- Four of these carry a drone's battery tray below two rails. Each hangs from a rubber grommet on its rail.
- Datum: the rail's axis, z up, x across the rail.
- Grommet: snaps into a 13 mm hole in a 3 mm wall; lips 16 mm across, 1.5 mm out on each side. Another grommet touches it, 6 mm along the rail.
- The tray's upper face is at z = -35. It is 2 mm thick, with a 2.5 mm hole straight below the axis for a 2.2 mm tapping screw, 9.5 mm long, from below.
- A strapped battery passes 7.8 mm to one side of the axis, from just above the tray to z = -5.8.
- Pull: 11 N, straight down.
- Used in dry air; 8,000 a year.

A straight pull of 11 N needs almost no section, so the screw sets the size. The stalk is 7 mm wide and 4.4 mm thick, which leaves 1.3 mm of wall on the thin side of a 1.8 mm pilot hole. The hole is 8.8 mm deep for the 7.5 mm of screw that passes the tray. Half the width is 3.5 mm, so the battery's strap clears the stalk by 4.3 mm. The 18 mm eye comes closer: the strap's top corner is 9.7 mm from the axis, which leaves at least 0.7 mm beside the eye's 9 mm radius.

The grommet wants a 3 mm wall, thinner than the stalk. The 18 mm eye is therefore relieved to 3 mm on both faces, and the grommet's lips have a flat seat. Fillets of 4 mm lead the pull from the eye into the stalk.

At 8,000 a year the clip is injection moulded in PA6-GF30, which takes the tapping screw directly. The mould parts in the middle plane, and both halves draw along the rail's direction. A slide from below makes the flat foot and its pilot hole.

The part in CadQuery (millimetres):

```python
"""Tray clip. The rail runs along y through the origin, gripped by the eye's grommet."""

import math
import cadquery as cq

DRAFT = 1  # degrees, on moulded walls
PLATE_T = 2
PILOT, PILOT_DEPTH = 1.8, 8.8  # for 2.2 mm tapping screws
RAIL_Z = 164
HANGER_D = 18
HANGER_T = 3
GROMMET_HOLE = 13
TRAY_CLIP_T = 4.4
TRAY_CLIP_W = 7
TRAY_Z = 127  # underside
TRAY_TOP = TRAY_Z + PLATE_T
NECK_R = 4  # fillets between eye and stem


def core_pin(d, depth):
    """A moulded hole of that mean diameter, up from z = 0, with its draft."""
    lean = depth * math.tan(math.radians(0.6 * DRAFT)) / 2
    return cq.Workplane("XY").circle(d / 2 + lean).extrude(depth, taper=0.6 * DRAFT)


drop = RAIL_Z - TRAY_TOP
eye_r = HANGER_D / 2
stem_x = TRAY_CLIP_W / 2

# where the neck fillets meet the stem and the eye
neck_x = stem_x + NECK_R
neck_z = -math.sqrt((eye_r + NECK_R) ** 2 - neck_x**2)
k = eye_r / (eye_r + NECK_R)

clip = (
    cq.Workplane("XZ")
    .moveTo(stem_x, -drop - 1)
    .lineTo(stem_x, neck_z)
    .tangentArcPoint((k * neck_x, k * neck_z), relative=False)
    .threePointArc((0, eye_r), (-k * neck_x, k * neck_z))
    .tangentArcPoint((-stem_x, neck_z), relative=False)
    .lineTo(-stem_x, -drop - 1)
    .close()
    .extrude(TRAY_CLIP_T / 2, both=True, taper=DRAFT)
)

# square foot on the tray
clip = clip.cut(
    cq.Workplane("XY", origin=(0, 0, -drop)).rect(HANGER_D, HANGER_D).extrude(-PLATE_T)
)

for plane in ("XZ", "ZX"):  # thinned for the grommet's lips
    clip = clip.cut(
        cq.Workplane(plane)
        .workplane(offset=HANGER_T / 2)
        .circle(HANGER_D / 2 + 0.1)
        .extrude(TRAY_CLIP_T)
    )

clip = clip.cut(
    cq.Workplane("XZ").circle(GROMMET_HOLE / 2).extrude(TRAY_CLIP_T, both=True)
)
clip = clip.cut(core_pin(PILOT, PILOT_DEPTH).translate((0, 0, -drop)))

result = clip
```
